- Closes the rear end of a forklift's left leg and carries a corner safety scanner.
- Datum: x outward from the truck's centre plane, z up from the floor.
- The leg is hollow, and its end spans x 410 to 540, z 58 to 206: a steel channel with 20 mm walls, open toward the centre plane, and on its back, from x = 465 outward, a bent 8 mm sheet with corners of 24 outside radius. A steel base plate with its top at z = 75 runs on behind it.
- The scanner's bracket lies flat on the part's rear face. Its foot is 62 wide, centred on x = 545, with its upper edge at z = 215 and two M6 clearance holes at z = 203, 36 apart.
- The scanner weighs 0.6 kg and hangs 46 behind that face.
- It scans at z = 84 to 97, forward along the leg. Below z = 120 nothing may stand out past x = 540.
- Dry indoor use, with knocks. 200 a year.

The cap has to be wider than the leg for the bracket, yet no wider where the scanner looks. I cut it from 12 mm S355 plate, which welds to the leg and stands on the base plate at z = 75.

Up to z = 150 its edge follows the leg at x = 540. Above that an ear slopes out to x = 576, the full width of the bracket's foot, and rises to z = 215. The scan passes more than 50 mm below the ear.

The inner screw, at x = 527, lies over the leg's wall, where no nut can be reached. Both holes are therefore tapped M6 through the plate, giving two diameters of thread. They are drilled after welding, so heat doesn't move the scanner. The inner one is drilled 16 deep, on into the leg's wall and the weld behind the plate, to give the tap its run-out. The main upper edge stops at z = 205, 1 mm under the leg's top, so it doesn't stand proud. That step is too narrow for a fillet weld; the fillets run inside the open channel, where its walls meet the cap, in front of the ear, where it stands out from the leg's side and top, and behind the cap along the base plate.

The model, in build123d:

```python
"""Left leg cap. Closes the leg's rear end and carries the scanner.

Drawn flat: outward is -x, y is the height over the floor, and z runs rearward from the leg's end.
"""

from build123d import *

LEFT, RIGHT = SIDES = (-1, 1)
RAIL_H = 148
RAIL_W = 55
RAIL_X = 465
RAIL_Z = 132
LEG_TOP = RAIL_Z + RAIL_H / 2
LEG_X = 540
LEG_CAP_T, LEG_CAP_X, LEG_CAP_EAR, LEG_CAP_TOP = 12, 576, (150, 180), 215  # only its ear stands out from the leg, above the scan plane
BASE_Z = 35
BASE_T = 40
BASE_TOP = BASE_Z + BASE_T
SCANNER_X = 545
PERCH_SCREWS = (-18, 18)
PERCH_SCREW_Z = 203
CUT = Mode.SUBTRACT


def outline(points, mode=Mode.ADD):
    """A polygon in the open sketch, whichever way round its points run."""
    area = sum(a[0] * b[1] - b[0] * a[1] for a, b in zip(points, [*points[1:], points[0]]))
    Polygon(*(points if area > 0 else points[::-1]), align=None, mode=mode)


def discs(d, places, mode=CUT):
    with Locations(*places):
        Circle(d / 2, mode=mode)


def blend(sketch, radius, *corners):
    """Rounds the corners of a sketch that lie nearest to these points."""
    fillet([sketch.vertices().sort_by_distance((*c, 0))[0] for c in corners], radius)


side = LEFT

with BuildPart() as cap:
    with BuildSketch() as flat:
        outline([(side * x, z) for x, z in ((RAIL_X - RAIL_W, BASE_TOP), (LEG_X, BASE_TOP), (LEG_X, LEG_CAP_EAR[0]), (LEG_CAP_X, LEG_CAP_EAR[1]),
                                            (LEG_CAP_X, LEG_CAP_TOP), (LEG_X - 30, LEG_CAP_TOP), (LEG_X - 45, LEG_TOP - 1), (RAIL_X - RAIL_W, LEG_TOP - 1))])
        blend(flat, 4, (side * LEG_CAP_X, LEG_CAP_TOP))
        discs(6, [(side * SCANNER_X + x, PERCH_SCREW_Z) for x in PERCH_SCREWS])
    extrude(amount=LEG_CAP_T)

result = cap.part
```
